- Holds the fixed pivot pin of a rover's motor-driven scoop on a leg of its tube cage, and keeps the pin from turning.
- Datum: the axis of the leg, an upright 25 x 1.5 mm tube in 6061. The pivot axis crosses it at a right angle.
- The scoop's turning end face is 23 mm from the datum and must not rub.
- The pin is stainless, 11.97 mm across, and ends 13.5 mm from the datum.
- A 3 x 20 mm spring pin goes crosswise through the pivot pin, 18 mm from the datum.
- Torque on the pin: up to 10 N m, either way, where a slip hub gives.
- Sand and knocks; the cage is sometimes used as a handle.
- Two a year.

The lug has to become part of the cage leg, so it is 6061-T6, which welds to the tube. It is turned to 22 mm with a 12 mm through bore and notched to a 25 mm saddle. The weld then runs round a close joint. Welding draws the bore in, and the pin has only 0.03 mm of play, so the bore is left at 11.8 mm and reamed to 12 mm after welding. By then the tube closes it 1 mm beyond the pin's end, too close for the tapered lead of a common reamer, so this takes a bottoming reamer.

Its face stands 22.5 mm from the leg's axis, which leaves 0.5 mm to the turning scoop. To the bottom of the saddle it is 10 mm deep, so the pivot pin sits 9 mm in and stops 1 mm short of the tube.

The 3 mm cross hole is 4.5 mm from the face. The spring pin bears on about 4 mm of wall each side, at a mean radius of 8 mm: 10 N m / 16 mm = 625 N a side, or 52 MPa on 12 mm². The hole runs along the leg, 5.5 mm from the tube's surface, where an ordinary drill's chuck would strike the tube, so it is drilled before the lug is welded on. Weld shrinkage does it no harm: the pivot pin is turned in the bore until the two holes line up.

CAD program (build123d, mm):

```python
"""Drive lug. z = 0 is its face toward the scoop; the leg's axis, the brief's datum, runs along x at z = 22.5."""

import math
from collections import namedtuple
from build123d import *

EDGE = 0.5  # chamfer on turned corners
PITCH = {2.5: 0.45, 3: 0.5, 4: 0.7}
SINK = {3: 6.8, 4: 9.0}  # countersinks for ISO 10642
TUBE_D = 25
HOOP_X = 108
COPE_SHORT = 5  # the ears of a coped end stop short of the other tube's axis
LUG_D, LUG_FROM, LUG_SET, CROSS_PIN = 22, 85.5, 4.5, (3, 20)
PIN_BEARING = (12, 21, 5)
Turned = namedtuple("Turned", "start outside bore grooves edge", defaults=((), (), EDGE))
Holes = namedtuple("Holes", "at d face depth kind head blind", defaults=("plain", None, False))


def contour(part, inside=False):
    """(radius, z) along the outside or the bore of a turned piece, with its corners chamfered."""
    steps, z, points = part.bore if inside else part.outside, part.start, []
    if not steps:
        return [(0, part.start), (0, part.outside[-1][1])]
    away = 1 if inside else -1
    for k, (d, to) in enumerate(steps):
        cuts = []
        for other in (k - 1, k + 1):
            drop = away * (steps[other][0] - d) / 2 if 0 <= other < len(steps) else math.inf
            cuts.append(max(min(part.edge, round(drop / 2, 1) if drop < 9 else drop, round((to - z) / 3, 1)), 0))
        points += [(d / 2 + away * cuts[0], z), (d / 2, z + cuts[0]), (d / 2, to - cuts[1]), (d / 2 + away * cuts[1], to)]
        z = to
    return list(dict.fromkeys(points))


def half_section(part):
    with BuildSketch(Plane.XZ) as section:
        Polygon(*contour(part)[::-1], *contour(part, True), align=None)
        for d, z0, z1 in part.grooves:
            with Locations((d / 2, z0)):
                Rectangle(50, z1 - z0, align=Align.MIN, mode=Mode.SUBTRACT)
    return section.sketch


def core_depth(holes):
    """A blind thread is drilled three pitches deeper."""
    return abs(holes.depth) + 3 * PITCH[holes.d] * holes.blind


def drill(*groups, on=Plane.XY):
    """Takes holes out of the part in hand."""
    tools = []
    for h in groups:
        way = math.copysign(1, h.depth)
        for x, y in h.at:
            mouth = Plane(on.from_local_coords((x, y, h.face)), z_dir=on.z_dir * way)
            tools.append(Solid.make_cylinder(h.d / 2, abs(h.depth), mouth))
            if h.kind == "tap" and h.blind:
                tools.append(Solid.make_cylinder((h.d - PITCH[h.d]) / 2, core_depth(h), mouth))
            if h.head == "sink":
                top = SINK[int(h.d)] / 2
                tools.append(Solid.make_cone(top, 1, top - 1, mouth))
            elif h.head:
                tools.append(Solid.make_cylinder(h.head[0] / 2, h.head[1], mouth))
    add(tools, mode=Mode.SUBTRACT)


LUG_TO = HOOP_X - LUG_FROM  # from the lug's face to the leg's axis


def lug_blank(bore):
    return Turned(0, [(LUG_D, LUG_TO - COPE_SHORT)], [(bore, LUG_TO - COPE_SHORT)])


bore = PIN_BEARING[0]
cross_hole = Holes([(0, LUG_SET)], CROSS_PIN[0], -LUG_D, 2 * LUG_D)

with BuildPart() as part:
    revolve(half_section(lug_blank(bore)), Axis.Z)
    drill(Holes([(0, LUG_TO)], TUBE_D, -LUG_D, 2 * LUG_D), on=Plane.YZ)
    drill(cross_hole, on=Plane.YZ)

result = part.part
```
